- Turns a motor's drive through a right angle, 3:1, and passes it on 4:1 to a parallel gear.
- Datum: the axis of a fixed 1.5 mm steel pin; z from the gearbox's inboard face.
- Motor pinion: nylon, 8 teeth, shift +0.4, tip radius 2.6, root radius 1.65. Its axis crosses the pin's at z = 9.4, and its teeth lie 5.45 to 10.25 from the pin.
- Driven wheel: 36 teeth, shift -0.4, axis 11.25 away, z 8.2 to 10.1, tip radius 9.3.
- All module 0.5, 20 degrees.
- It stands on a boss at z = 4.9; another gear's face is at z = 12.4.
- 3,200 rpm, 0.005 N m at stall, greased.
- Needed: 20,000 a year.

3:1 from 8 teeth means 24 crown teeth, and 4:1 into 36 means a 9-tooth pinion on top. One acetal moulding holds both, and acetal runs well on the steel pin and against the nylon pinion.

The crown teeth work only where the motor pinion rolls outside its base circle of 1.88 mm, which is beyond 24 / 8 x 1.88 = 5.64 mm from the pin. They start at 5.8 and stop at 7.0, where their tips are down to 0.3 mm wide. The flank leans more towards the outside, from 14 to 36 degrees, so each tooth is lofted between two sections.

Roots at z = 6.6 and tips at 7.6 clear the motor pinion by 0.2 and 0.15 mm, and stay under the driven wheel.

The 9-tooth pinion is shifted +0.4 to thicken its roots. It runs on to z = 12.3, past its mesh, so the boss and the gear above leave its 7.3 mm only 12.4 - 4.9 - 7.3 = 0.2 mm of play.

The part in CadQuery (millimetres):

```python
"""Crown gear."""

import math
import cadquery as cq

BOX_T = 18.8
SEAM = BOX_T / 2
RUN_PLAY = 0.2
PIN_D = 1.5
MODULE, PRESSURE, BACKLASH = 0.5, math.radians(20), 0.1
PINION_TEETH, CROWN_TEETH = 8, 24
STAGES = ((9, 36), (18, 27), (12, 32))  # pinion and wheel of each spur stage
SHIFT = 0.4  # profile shift of the small pinions
CROWN_R, CROWN_Z = (5.8, 7), (5, 6.6, 7.6, 12.3)  # underside, roots, tips, top of its pinion


def tooth_angle(teeth, shift, r):
    """Half the angle that an involute tooth fills at the radius r."""
    involute = lambda a: math.tan(a) - a
    base = MODULE * teeth / 2 * math.cos(PRESSURE)
    thick = MODULE * (math.pi / 2 + 2 * shift * math.tan(PRESSURE)) - BACKLASH / 2
    return thick / (MODULE * teeth) + involute(PRESSURE) - involute(math.acos(min(1, base / r)))


def gear_outline(teeth, shift, z):
    """Involute spur teeth at the height z, with a gap on +x."""
    pitch_r = MODULE * teeth / 2
    root, tip = pitch_r - MODULE * (1.1 - shift), pitch_r + MODULE * (shift + 0.8)
    start = max(root, pitch_r * math.cos(PRESSURE))
    middle = (start + tip) / 2
    step = 2 * math.pi / teeth

    def at(k, side, r):
        a = (k + 0.5) * step + side * tooth_angle(teeth, shift, r)
        return r * math.cos(a), r * math.sin(a)

    gear = cq.Workplane("XY", origin=(0, 0, z)).moveTo(*at(0, -1, root))
    for k in range(teeth):
        if k > 0:
            gear = gear.lineTo(*at(k, -1, root))
        gear = (
            gear.lineTo(*at(k, -1, start))
            .threePointArc(at(k, -1, middle), at(k, -1, tip))
            .lineTo(*at(k, 1, tip))
            .threePointArc(at(k, 1, middle), at(k, 1, start))
            .lineTo(*at(k, 1, root))
        )
    return gear.close()


def crown_tooth(r):
    """The section of a crown tooth at the radius r: a rack that rolls with the motor's pinion there."""
    rolling = r * PINION_TEETH / CROWN_TEETH
    lean = math.tan(math.acos(MODULE * PINION_TEETH / 2 * math.cos(PRESSURE) / rolling))
    half = math.pi * r / CROWN_TEETH - rolling * tooth_angle(PINION_TEETH, SHIFT, rolling) - BACKLASH / 2
    flank = [(half + lean * (SEAM - rolling - z), z) for z in CROWN_Z[1:3]]
    points = flank + [(-y, z) for y, z in flank[::-1]]
    return cq.Wire.makePolygon([cq.Vector(r, y, z) for y, z in points], close=True)


tooth = cq.Solid.makeLoft([crown_tooth(r) for r in CROWN_R], True)
teeth = cq.Workplane("XY").polarArray(0, 0, 360, CROWN_TEETH).eachpoint(lambda loc: tooth.moved(loc))
pinion = gear_outline(STAGES[0][0], SHIFT, CROWN_Z[1]).extrude(CROWN_Z[3] - CROWN_Z[1])

result = (
    cq.Workplane("XY", origin=(0, 0, CROWN_Z[0]))
    .circle(CROWN_R[1] + 0.15)
    .extrude(CROWN_Z[1] - CROWN_Z[0])
    .union(teeth)
    .union(pinion)
    .faces("<Z")
    .workplane(origin=(0, 0, 0))
    .hole(PIN_D + RUN_PLAY)
)
```
